This nut keeps a fixed water stem in a turning swivel body on a hose reel. The datum is the body's shoulder, and distances run outward.

The body has an M24 x 1 male thread, 8.7 mm long, with a 27 mm hexagon behind the shoulder. A thrust bearing, 12 x 21 x 5 mm, sits on the stem from 9 to 14 and pushes outward on the nut with 1.1 kN, or 1.7 kN at proof pressure. The bearing's position must not depend on how hard the nut is tightened.

The stem is 11.96 mm and needs steadying here, because a supply hose pulls on it with 200 N from the side. Its 19 mm hexagon (21.9 over corners) stands still from 16.5 to 19.5, and an elbow begins at 21. The place is wet and dirty. We build 3,000 a year.

The nut bottoms on the body's shoulder, so its own length fixes the bearing's place. It is turned from 27 mm hexagon bar in brass C360, which runs well against the steel stem and matches the body's spanner size.

A 2 mm lip, 14 mm from the shoulder, takes the thrust. The balls push about 4 mm inside the lip's root, so 1.7 kN bends it to roughly 130 MPa. Its 12.1 mm bore gives the stem 0.14 mm of play and steadies it.

Behind the thread a 24.4 mm relief gives the tap a run-out and clears the bearing. The wall there is 1.3 mm at the flats, where the pull is only 1,700/163 mm² = 10 MPa.

Beyond the lip a thin collar, 23 mm inside, surrounds the stem's hexagon with 0.5 mm to spare at its corners and shields the gap from dirt.

The part in FreeCAD (millimetres):

```python
"""Swivel nut. It is tightened on the body's shoulder; its lip takes the thrust bearing and steadies the stem.

The shoulder is at z = 117, and z runs outward.
"""

import math

import FreeCAD as App
import Part
from FreeCAD import Vector

SWIVEL_AF = 27
NUT_FROM = 117
NUT_TO = 136
NUT_THREAD = 24
STEM_D = 12
STEM_AF = 19
THRUST_FROM = 126
THRUST_H = 5
LIP_T = 2


def turned(outline):
    """A round body from a closed list of (diameter, z)."""
    points = [Vector(d / 2, 0, z) for d, z in outline]
    face = Part.Face(Part.makePolygon(points + points[:1]))
    return face.revolve(Vector(0, 0, 0), Vector(0, 0, 1), 360)


def hexagon(af, start, end):
    r = af / 2 / math.cos(math.pi / 6)
    points = [Vector(r * math.cos(i * math.pi / 3), r * math.sin(i * math.pi / 3), start) for i in range(6)]
    face = Part.Face(Part.makePolygon(points + points[:1]))
    return face.extrude(Vector(0, 0, end - start))


NUT_LIP = THRUST_FROM + THRUST_H
NUT = [(SWIVEL_AF - 0.5, NUT_FROM), (SWIVEL_AF + 5, NUT_FROM + 2), (SWIVEL_AF + 5, NUT_TO - 6), (SWIVEL_AF - 1, NUT_TO - 4), (SWIVEL_AF - 1, NUT_TO - 0.5), (SWIVEL_AF - 2, NUT_TO)]
NUT_INSIDE = [(STEM_AF + 4, NUT_TO), (STEM_AF + 4, NUT_LIP + LIP_T), (STEM_D + 0.1, NUT_LIP + LIP_T), (STEM_D + 0.1, NUT_LIP),
              (NUT_THREAD + 0.4, NUT_LIP), (NUT_THREAD + 0.4, NUT_LIP - 3), (NUT_THREAD, NUT_LIP - 3), (NUT_THREAD, NUT_FROM)]

nut = hexagon(SWIVEL_AF, NUT_FROM, NUT_TO).common(turned(NUT + NUT_INSIDE))

result = nut
Part.show(result)
```
